- Backs two openings at a corner of a cart's rim, and carries an emergency stop button and a lamp.
- Datum: the deck's corner; all distances run inward from its two edges.
- The rim plates' inner faces lie 20 in. Openings 76 high run from 45 to 290 along the side and from 45 to 220 along the end. A 45 mm square block fills the corner.
- Height between deck and flange: 102. The openings lie midway between them.
- Button: 22 mm neck, head 48 tall, 155 from the end edge.
- Lamp: 166 x 72 x 28, centred 133 from the side edge, with two M5 screws 100 apart and a thin lead between them.
- Neither may stand out past the deck's edge.
- Struck by hand, splashed with grease. 120 a year.

One strip can back both openings, which saves a piece and a joint behind the corner block. It is 3 mm S235, 102 wide to fill the height, laser-cut and bent three times to an inside radius of 3.

The button's wall lies 61 inside the side edge, so the 48 mm head ends 13 short of it and a passing load cannot press it. The lamp's wall lies 38 inside the end edge; the lamp ends 10 short. Between the two walls the strip passes the block with 16 mm to spare.

Both ends turn outward, flush with the far edges of the openings, and meet the rim plates for welding.

The holes are 22.5 for the button, 14 for the lamp's lead and two of 6.4 for M5 clinch nuts, because 3 mm of steel is too thin for a good M5 thread.

The model, in CadQuery:

```python
"""Corner pocket. Backs both openings of a rim corner, and carries the stop button and the lamp. Its origin is the cart's corner, at half the strip's height."""

import cadquery as cq

WIDTH = 1850
LENGTH = 3000
HEIGHT = 750
SIDE, END = WIDTH / 2, LENGTH / 2
TREAD_T = 6
DECK_T = 30
WEB_T = 12
DECK_TOP = HEIGHT - TREAD_T
DECK_Z = DECK_TOP - DECK_T
CLINCH_HOLE = 6.4  # self-clinching nut M5
RIM_Z = 600
RIM_INSET = 8
RIM_WEB_Z = RIM_Z + WEB_T
RIM_H = DECK_Z - RIM_WEB_Z
INNER_X, INNER_Y = SIDE - RIM_INSET - WEB_T, END - RIM_INSET - WEB_T
STOP_POCKET = 1210
LIGHT_POCKET = 705
POCKET_T = 3
POCKET_X, POCKET_Y = 864, 1462
STOP_Y, LIGHT_X, LIGHT_SCREWS, LAMP_LEAD_HOLE = 1345, 792, 50, 14
BUTTON_D = 22

x_end, y_end = INNER_X - SIDE, INNER_Y - END
x_stop, y_stop = POCKET_X - SIDE, STOP_POCKET - END
x_light, y_light = LIGHT_POCKET - SIDE, POCKET_Y - END

# A strip bent at right angles to an inside radius of its thickness
inside = [(x_stop, y_stop), (x_stop - POCKET_T, y_light - POCKET_T), (x_light, y_light)]
outside = [(x_stop - POCKET_T, y_stop - POCKET_T), (x_stop, y_light), (x_light - POCKET_T, y_light - POCKET_T)]

part = (
    cq.Workplane("XY")
    .polyline([
        (x_end, y_stop - POCKET_T),
        outside[0],
        inside[1],
        outside[2],
        (x_light - POCKET_T, y_end),
        (x_light, y_end),
        inside[2],
        outside[1],
        inside[0],
        (x_end, y_stop),
    ])
    .close()
    .extrude(RIM_H / 2, both=True)
)
for corners, r in ((inside, POCKET_T), (outside, 2 * POCKET_T)):
    for x, y in corners:
        part = part.edges(cq.selectors.NearestToPointSelector((x, y, 0))).fillet(r)

button_hole = (
    cq.Workplane("YZ", origin=(x_stop, STOP_Y - END, 0))
    .circle((BUTTON_D + 0.5) / 2)
    .extrude(-POCKET_T)
)
lamp_holes = (
    cq.Workplane("XZ", origin=(LIGHT_X - SIDE, y_light, 0))
    .circle(LAMP_LEAD_HOLE / 2)
    .pushPoints([(-LIGHT_SCREWS, 0), (LIGHT_SCREWS, 0)])
    .circle(CLINCH_HOLE / 2)
    .extrude(POCKET_T)
)

result = part.cut(button_hole).cut(lamp_holes)
```
